Twenty small bench microscopes a year each need a rear column that carries the head and houses the electronics, in dry rooms. From the middle of the column's underside (x forward, z up), a 100 x 150 mm cap lies on top at z 135, with a 95.6 x 145.6 spigot made up of six rib ends, 4 deep, at y ±45 and x 0, and M3 screws at (±34, ±61); the stage's base box, 150 wide, sits ahead of the column on a foot that ends at x 130, with its underside at z 19 over the foot and on the table from there to x 250, M3 screws at x 65 and 118, y ±61, tongues 145.6 apart over their outsides, and a lead opening 30 wide. A tray closes the floor with M3 screws from below at (±43, ±68), seated at z 4.5; the rear wall takes a jack and a fuse holder with M12 threads, a rocker switch for a 19.2 x 13 cut-out, and a USB socket at y −7, z 6 to 22, while the head weighs at most 15 N, up to 175 ahead of the origin.

The load is small: 15 N x 175 mm on a 100 x 150 tube with 2 mm walls gives under 0.1 MPa. So the column is a shell, open at top and bottom, and 2 mm walls also leave 0.2 a side round the cap's spigot. I print it upright in PLA, since twenty a year pay for no mould.

The foot is a shallow trough 19 high, in one piece with the column, and it reaches 80 forward to carry the base box. Alone it doesn't prevent tipping: the head's 15 N can lie 45 beyond its end, which makes 675 N mm against about 250 from the column's own weight. The base box does, since it stands on the table to x 250, 75 beyond that load, so it must be screwed on before the head. Four 9 mm posts in it take inserts for the base box. The cap's inserts sit in corbels that slope back to the side walls more steeply than 45°, so they need no support. Corner blocks hold the tray's inserts and do need some, as do the rear openings.

Leads pass forward through a door 30 wide with a 45° roof, and on through a 60 mm gap in the foot's front wall.

CAD program (build123d, mm):

```python
"""Pedestal. Origin: the middle of the tower's underside."""

import math
from build123d import *

WALL = 2  # walls and decks of the hollow prints
INSERT_D = 4
INSERT_HOLE = 7
BOSS = 9  # round an insert
WIDTH = 150
BASE_REAR = -125
FOOT_L, FOOT_H = 80, 19
FOOT_FRONT = BASE_REAR + FOOT_L
FOOT_SCREWS = [(x, y) for x in (-110, -57) for y in (-61, 61)]
COVER_SEAT = 4
COVER_UP = 0.5
TRAY_SCREWS = [(x, y) for x in (-43, 43) for y in (-68, 68)]
PEDESTAL_L = 100
PEDESTAL_H = 135
PEDESTAL_X = BASE_REAR - PEDESTAL_L / 2
CAP_SCREWS = [(x, y) for x in (-34, 34) for y in (-61, 61)]
CABLE_DOOR = 30  # from pedestal to base
CONTROLLER_AT = (-186, -7)
PANEL_Z, JACK_Y, FUSE_Y, ROCKER_Y, PANEL_HOLE = 60, -45, -15, 20, 12.2  # rear wall
ROCKER_CUT, USB_DOOR, USB_DOOR_Z = (19.4, 13), (18, 16), 6
CUT = Mode.SUBTRACT
UP = (0, 0, 1)
DOWN = (0, 0, -1)
REAR = (-1, 0, 0)
STANDING = (Align.CENTER, Align.CENTER, Align.MIN)
HANGING = (Align.CENTER, Align.CENTER, Align.MAX)


def facing(point, way, across=None):
    """A place at point whose z axis looks along way."""
    return Plane(origin=point, x_dir=across, z_dir=way).location


def block(x0, x1, y0, y1, z0, z1, mode=Mode.ADD):
    with Locations(((x0 + x1) / 2, (y0 + y1) / 2, (z0 + z1) / 2)):
        Box(abs(x1 - x0), abs(y1 - y0), abs(z1 - z0), mode=mode)


def slab(length, width, z0, z1, mode=Mode.ADD, at=(0, 0)):
    with Locations((*at, z0)):
        Box(length, width, z1 - z0, align=STANDING, mode=mode)


def posts(points, d, z0, z1, mode=Mode.ADD):
    with Locations(*[(x, y, z0) for x, y in points]):
        Cylinder(d / 2, z1 - z0, align=STANDING, mode=mode)


def pads(points, side, z0, z1):
    """Square bosses."""
    with Locations(*[(x, y, z0) for x, y in points]):
        Box(side, side, z1 - z0, align=STANDING)


def bores(points, way, d, depth):
    """Holes that go in at points, on a face that looks along way."""
    with Locations(*[facing(p, way) for p in points]):
        Cylinder(d / 2, depth, align=HANGING, mode=CUT)


def outline(plane, points):
    with BuildSketch(plane) as sketch:
        with BuildLine():
            Polyline(*points, close=True)
        make_face()
    return sketch.sketch


def prism(plane, points, start, end, mode=Mode.ADD):
    """The polygon, drawn out from start to end along the plane's normal."""
    extrude(outline(plane.offset(start), points), amount=end - start, dir=plane.z_dir, mode=mode)


def gabled(plane, u, v0, width, height, start, end):
    """An opening in an upright wall with a 45 degree roof, which prints without support."""
    w = width / 2
    prism(plane, [(u - w, v0), (u + w, v0), (u + w, v0 + height), (u, v0 + height + w), (u - w, v0 + height)], start, end, CUT)


def at_height(points, z):
    return [(x, y, z) for x, y in points]


def shifted(points, dx, dy=0):
    return [(x + dx, y + dy) for x, y in points]


half, side, toe = PEDESTAL_L / 2, WIDTH / 2 - WALL, FOOT_FRONT - PEDESTAL_X
foot_screws, seat = shifted(FOOT_SCREWS, -PEDESTAL_X), COVER_UP + COVER_SEAT
with BuildPart() as pedestal:
    slab(PEDESTAL_L, WIDTH, 0, PEDESTAL_H)
    slab(PEDESTAL_L - 2 * WALL, WIDTH - 2 * WALL, 0, PEDESTAL_H, CUT)
    block(half, toe, -WIDTH / 2, WIDTH / 2, 0, FOOT_H)
    block(half, toe - WALL, -side, side, WALL, FOOT_H, CUT)
    block(toe - WALL, toe, -CABLE_DOOR, CABLE_DOOR, WALL, FOOT_H, CUT)
    gabled(Plane.YZ, 0, WALL, CABLE_DOOR, 12, half - WALL, half)
    for x, y in CAP_SCREWS:  # corbels for the cap's inserts
        wall, nose = math.copysign(side, y), y - math.copysign(BOSS / 2, y)
        prism(Plane.YZ, [(wall, PEDESTAL_H), (nose, PEDESTAL_H), (nose, PEDESTAL_H - 8), (wall, PEDESTAL_H - 28)], x - BOSS / 2, x + BOSS / 2)
    bores(at_height(CAP_SCREWS, PEDESTAL_H), UP, INSERT_D, INSERT_HOLE)
    posts(foot_screws, BOSS, WALL, FOOT_H)
    bores(at_height(foot_screws, FOOT_H), UP, INSERT_D, INSERT_HOLE)
    pads(TRAY_SCREWS, BOSS + 2, seat, seat + INSERT_HOLE)  # corner blocks for the board tray
    bores(at_height(TRAY_SCREWS, seat), DOWN, INSERT_D, INSERT_HOLE)
    bores([(-half, y, PANEL_Z) for y in (JACK_Y, FUSE_Y)], REAR, PANEL_HOLE, WALL)
    slab(2 * WALL, ROCKER_CUT[1], PANEL_Z - ROCKER_CUT[0] / 2, PANEL_Z + ROCKER_CUT[0] / 2, CUT, (-half, ROCKER_Y))
    slab(2 * WALL, USB_DOOR[0], USB_DOOR_Z, USB_DOOR_Z + USB_DOOR[1], CUT, (-half, CONTROLLER_AT[1]))

result = pedestal.part
```
